We need a 13-inch propeller that turns anticlockwise seen from above and gives 33 N at 7,500 rpm for 0.8 N·m. It stands on a serrated metal seat 20 mm across and is centred by a 6 mm shaft, plain for 12 mm above the seat and threaded M6 from there to 28 mm. An 18 mm washer, 1.6 mm thick, and a lock nut 9.1 mm high clamp it with 2.1 kN. Crews change propellers outdoors between −10 and 40 °C, and blades strike grass and grit. Each craft carries two, so 800 are needed a year, plus spares.

Twisted blades in these numbers, with spares on top, call for an injection mould. PA6 with 30 % glass is stiff enough for thin blades and tough in a strike.

Three blades of 203 mm pitch share the thrust, 11 N each. Acting about 115 mm out, 104 mm from the hub's side, that bends the blade to roughly 47 MPa where it leaves the hub, at 4.7 mm thick with thin edges (1,140 N·mm on 24 mm³). At 7,500 rpm the blade also pulls outward with some 400 N, which adds 8 MPa but straightens it, so 55 MPa is the most to reckon with before any notch. A sharp corner at the hub could double that to about 110 MPa, all that moist PA6-GF30 bears. So a 2 mm round runs along each blade's root, above and below, and tapers off round the thin edges, where bending is slight. It leaves a factor of about 1.3, or some 70 MPa; the hub has room for it above and below. Thickness falls to 1.4 mm at the tip. Near the hub the full pitch would make the blade taller than the hub, so its rise is held to 12 mm or less.

The hub is 22 mm across and 14 mm high, so the shaft's thread starts 2 mm inside it and the nut always clamps. Its underside is unbroken for the serrations to grip. Six tapered pockets open upward and leave walls of about 2 to 3.5 mm, which cool more evenly than a solid hub. The washer still bears on 147 mm², at 14 MPa. The bore is reamed to 6.05 mm, and the hub's sides have 1° of draft.

The part in build123d (millimetres):

```python
"""Propeller CCW."""

import math
from build123d import *

PROP_R, PROP_PITCH, BLADES = 165, 203, 3
HUB_D, HUB_H, PROP_BORE, DRAFT = 22, 14, 6.05, 1
HUB_POCKETS, HUB_POCKET_R, HUB_POCKET_D, HUB_FLOOR = 6, 7, 4, 2.5  # open upward, under the washer
BLADE_EDGE, CAMBER, TIP_ROUND = 0.9, 0.035, 7
ROOT_ROUND, ROOT_SINK = 2, 0.1  # the round where a blade meets the hub; it starts and ends this far inside them, so that the surfaces cross
BLADE = [  # radius, leading edge, trailing edge, thickness, most rise from edge to edge
    (6.5, 7.2, -7.2, 4.8, 6), (20, 10, -8.3, 4.5, 9), (35, 12.5, -10, 3.9, 11.2), (51, 14.4, -11.6, 3.4, 12), (68, 15.2, -12.2, 3.1, 12),
    (87, 14.5, -11, 2.7, 12), (106, 13, -9.3, 2.3, 12), (126, 11.1, -7.3, 2, 12), (146, 8.7, -5.5, 1.7, 12), (PROP_R, 5.6, -4.2, 1.4, 12)]
ON_FLOOR = (Align.CENTER, Align.CENTER, Align.MIN)


def lathed(profile):
    """A solid of revolution about z through points (radius, z)."""
    with BuildPart(mode=Mode.PRIVATE) as body:
        with BuildSketch(Plane.XZ):
            Polygon(*profile, align=None)
        revolve(axis=Axis.Z)
    return body.part


def blade_line(row, hand, side):
    """Points (y, z) across a blade from trailing to leading edge: its back (side 1), face (-1) or mean line (0)."""
    r, lead, trail, thick, most = row
    chord = lead - trail
    rise = min(most, chord * PROP_PITCH / (2 * math.pi * r))
    points = []
    for u in (0, 0.2, 0.4, 0.6, 0.75, 0.9, 1):
        bulge = math.sin(math.pi * u ** 1.7) ** 0.8 if 0 < u < 1 else 0
        mean = HUB_H / 2 + rise * (u - 0.5) + CAMBER * chord * 4 * u * (1 - u)
        points.append((hand * (trail + chord * u), mean + side * (BLADE_EDGE + (thick - BLADE_EDGE) * bulge) / 2))
    return points


hand = 1

with BuildPart() as blade:
    for row in BLADE:
        back, face = blade_line(row, hand, 1), blade_line(row, hand, -1)
        with BuildSketch(Plane.YZ.offset(row[0])):
            with BuildLine():
                Spline(*back)
                Line(back[-1], face[-1])
                Spline(*face[::-1])
                Line(face[0], back[0])
            make_face()
    loft()
    tip, lead, trail = BLADE[-1][:3]
    with BuildSketch():  # the swept corner of the tip
        with BuildLine():
            start, end = (tip - 1.5 * TIP_ROUND, hand * (lead + 2.2)), (tip + 0.2, hand * (trail + 2))
            Spline(start, end, tangents=[(1, -0.2 * hand), (0.1, -hand)])
            Polyline(end, (tip + 2, end[1]), (tip + 2, hand * (lead + 5)), (start[0], hand * (lead + 5)), start)
        make_face()
    extrude(amount=HUB_H, both=True, mode=Mode.SUBTRACT)
bore, lean = PROP_BORE / 2, HUB_H / 2 * math.tan(math.radians(DRAFT))
with BuildPart() as root:  # the rounds above and below a blade, lofted from its trailing to its leading edge
    x, reach, middle = BLADE[0][0], BLADE[1][0] - BLADE[0][0], ROOT_ROUND * (1 - math.sqrt(0.5))
    lines = [blade_line(row, hand, side) for side in (1, -1) for row in BLADE[:2]]
    for k, ((y, top), (far_y, far_top), (_, low), (_, far_low)) in enumerate(zip(*lines)):
        if k in (0, len(lines[0]) - 1):  # the end sections swing out past the blade's edges at the hub, to ease those corners too
            y, far_y = 1.125 * y, 0.5 * far_y
        run = math.hypot(reach, far_y - y)
        c, s = reach / run, (far_y - y) / run
        foot = math.sqrt((HUB_D / 2 - lean - ROOT_SINK) ** 2 - (x * s - y * c) ** 2) - x * c - y * s  # where the section enters the hub
        upper, lower = [[(foot + out, z + (far_z - z) * (foot + out) / run + side * (up - ROOT_SINK))
                         for out, up in ((0, ROOT_ROUND), (middle, middle), (ROOT_ROUND, 0))]
                        for z, far_z, side in ((top, far_top, 1), (low, far_low, -1))]
        with BuildSketch(Plane(origin=(x, y, 0), x_dir=(c, s, 0), z_dir=(s, -c, 0))):
            with BuildLine():
                ThreePointArc(*upper)
                Line(upper[-1], lower[-1])
                ThreePointArc(*lower[::-1])
                Polyline(lower[0], (foot - 1, lower[0][1]), (foot - 1, upper[0][1]), upper[0])  # closed deeper in the hub, clear of the arcs' upright starts
            make_face()
    loft()
with BuildPart() as prop:
    add(lathed([(bore, 0), (HUB_D / 2 - lean, 0), (HUB_D / 2, HUB_H / 2), (HUB_D / 2 - lean, HUB_H), (bore, HUB_H)]))
    with PolarLocations(0, BLADES):
        add(blade.part)
        add(root.part)
    with Locations((0, 0, HUB_FLOOR)), PolarLocations(HUB_POCKET_R, HUB_POCKETS):
        Cone(HUB_POCKET_D / 2 - 2 * lean, HUB_POCKET_D / 2, HUB_H - HUB_FLOOR, align=ON_FLOOR, mode=Mode.SUBTRACT)

result = prop.part
```
